This link drives a robot finger: rods pull on its heel, and its far end folds the fingertip. Datum: the first pin's axis; z runs to the second pin, x to the palm side.

- First pin: Ø2, in a fork slot 7.2 wide. The link turns on it.
- Second pin: Ø2, at z 51, in a slot 4.4 wide. It turns here too.
- Heel: a brass tube, Ø3 × 11, lies across the link at x 5.56, z 2.25, and is held fast. Nuts clamp a ball joint against each of its ends, and must not squeeze the link.
- Between the pins it runs in a channel 5.2 wide.

When the finger is pushed sideways the rods work against each other and cock the link on its first pin: 460 N mm in a usual stall, 820 at the very worst, a third of the stall value lasting. Indoors; 800 a year.

The cocking couple sets the shape. An eye only 4 mm wide, with 3.6 of bore, would see 6 × 460 / (2 × 3.6²) = 106 MPa at its edges. I widen the first eye to 6.8 mm, which just fits its slot. With 6.4 mm of bore the edges see 34 MPa in a stall. The rare 820 N mm gives 60 MPa, at PLA's limit, so that case needs a life test.

The rest is 4 mm thick, to pass the channel and the second slot, and slightly bowed. A web as wide as the eye ties it to the heel.

It is printed solid in PLA, on its side, so the beads run unbroken round both eyes and on to the heel. Only the heel's boss stands on the bed: the first eye and its web, 2 mm above it, and the rest, 3.4 mm above it, need supports. The pin holes are reamed to 2.03 mm to run, the heel to 2.98 for a press fit. The heel's boss is 10.8 mm long, so the tube stands 0.1 proud at each end and takes the nuts' clamping.

The part in FreeCAD (millimetres):

```python
"""Link."""

import math

import FreeCAD as App
import Part
from FreeCAD import Vector

PIN_RUN_D = 2.03
LEAD_IN = 0.3
LINK_L = 51
HEEL_R, HEEL_ANGLE = 6, 68  # the axis of the heel's tube, from the first pin
LINK_T = 4
LINK_END_R = 2.4
HEEL_BOSS_D = 5.4
HEEL_BOSS_L = 10.8
LINK_EYE_R = 3
LINK_EYE_W = 6.8
LINK_EYE_LEAD_IN = 0.2
HEEL_SEAT_D = 2.98
SIDES = (-1, 1)


def polar(r, angle):
    """Point in the xz plane at that angle from z toward the palm side."""
    return Vector(r * math.sin(math.radians(angle)), 0, r * math.cos(math.radians(angle)))


HEEL = polar(HEEL_R, HEEL_ANGLE)


def plate(edges, width):
    """Plate of that width along y, centred on the xz plane, from its outline."""
    face = Part.Face(Part.Wire(edges))
    return face.translated(Vector(0, -width / 2, 0)).extrude(Vector(0, width, 0))


def pin_hole(d, width, point, lead_in=LEAD_IN):
    """Hole along y through a piece of that width, with a lead-in at each mouth."""
    tools = [Part.makeCylinder(d / 2, width, point - Vector(0, width / 2, 0), Vector(0, 1, 0))]
    mouth_r = d / 2 + lead_in
    for s in SIDES:
        mouth = point + Vector(0, s * width / 2, 0)
        tools.append(Part.makeCone(mouth_r, 0, mouth_r, mouth, Vector(0, -s, 0)))
    return tools


r = LINK_END_R
tip = Vector(0, 0, LINK_L)

back_start, back_end = polar(r, -98), tip + polar(r, -82)
belly_start, belly_end = tip + polar(r, 97), Vector(1.6, 0, 12)
throat_end = HEEL + polar(r, 10)
heel_corner, heel_end = HEEL + polar(r, HEEL_ANGLE + 90), polar(r, HEEL_ANGLE + 90)

back = Part.Arc(back_start, Vector(-r - 1.7, 0, LINK_L / 2), back_end).toShape()
end = Part.Arc(back_end, tip + Vector(0, 0, r), belly_start).toShape()
belly = Part.Arc(belly_start, Vector(1.1, 0, 31), belly_end).toShape()

# the throat leaves the belly tangentially: its middle lies between the tangent and the chord
chord = throat_end - belly_end
bisector = belly.tangentAt(belly.LastParameter) + chord / chord.Length
throat_mid = belly_end + bisector * (chord.Length / bisector.dot(bisector))
throat = Part.Arc(belly_end, throat_mid, throat_end).toShape()

heel = [
    Part.LineSegment(throat_end, heel_corner).toShape(),
    Part.LineSegment(heel_corner, heel_end).toShape(),
]
bottom = Part.Arc(heel_end, polar(r, (HEEL_ANGLE + 90 + 262) / 2), back_start).toShape()

link = plate([back, end, belly, throat] + heel + [bottom], LINK_T)
link = link.makeChamfer(LEAD_IN, [e for e in link.Edges if abs(e.CenterOfMass.y) > LINK_T / 2 - 0.01])

# the first eye, and its web to the heel
fillet_r = 2
a = math.degrees(math.asin((r + fillet_r) / (LINK_EYE_R + fillet_r)))


def web_side(s):
    """Fillet from the eye and straight run to the heel, on one side of the web."""
    center = polar(LINK_EYE_R + fillet_r, HEEL_ANGLE + s * a)
    on_eye = polar(LINK_EYE_R, HEEL_ANGLE + s * a)
    middle = center - polar(fillet_r, HEEL_ANGLE + s * (a + 90) / 2)
    on_web = center - polar(fillet_r, HEEL_ANGLE + s * 90)
    return [
        Part.Arc(on_eye, middle, on_web).toShape(),
        Part.LineSegment(on_web, HEEL + polar(r, HEEL_ANGLE + s * 90)).toShape(),
    ]


eye_arc = Part.Arc(
    polar(LINK_EYE_R, HEEL_ANGLE - a),
    polar(LINK_EYE_R, HEEL_ANGLE + 180),
    polar(LINK_EYE_R, HEEL_ANGLE + a),
).toShape()
web_end = Part.LineSegment(HEEL + polar(r, HEEL_ANGLE + 90), HEEL + polar(r, HEEL_ANGLE - 90)).toShape()
eye = plate([eye_arc] + web_side(1) + [web_end] + web_side(-1)[::-1], LINK_EYE_W)

boss = Part.makeCylinder(HEEL_BOSS_D / 2, HEEL_BOSS_L, HEEL - Vector(0, HEEL_BOSS_L / 2, 0), Vector(0, 1, 0))
boss = boss.makeChamfer(0.4, [e for e in boss.Edges if abs(e.CenterOfMass.y) > HEEL_BOSS_L / 2 - 0.01])

link = link.fuse([eye, boss]).removeSplitter()
link = link.cut(pin_hole(PIN_RUN_D, LINK_EYE_W, Vector(0, 0, 0), lead_in=LINK_EYE_LEAD_IN))
link = link.cut(pin_hole(PIN_RUN_D, LINK_T, tip))
link = link.cut(pin_hole(HEEL_SEAT_D, HEEL_BOSS_L, HEEL))

result = link.removeSplitter()
Part.show(result)
```
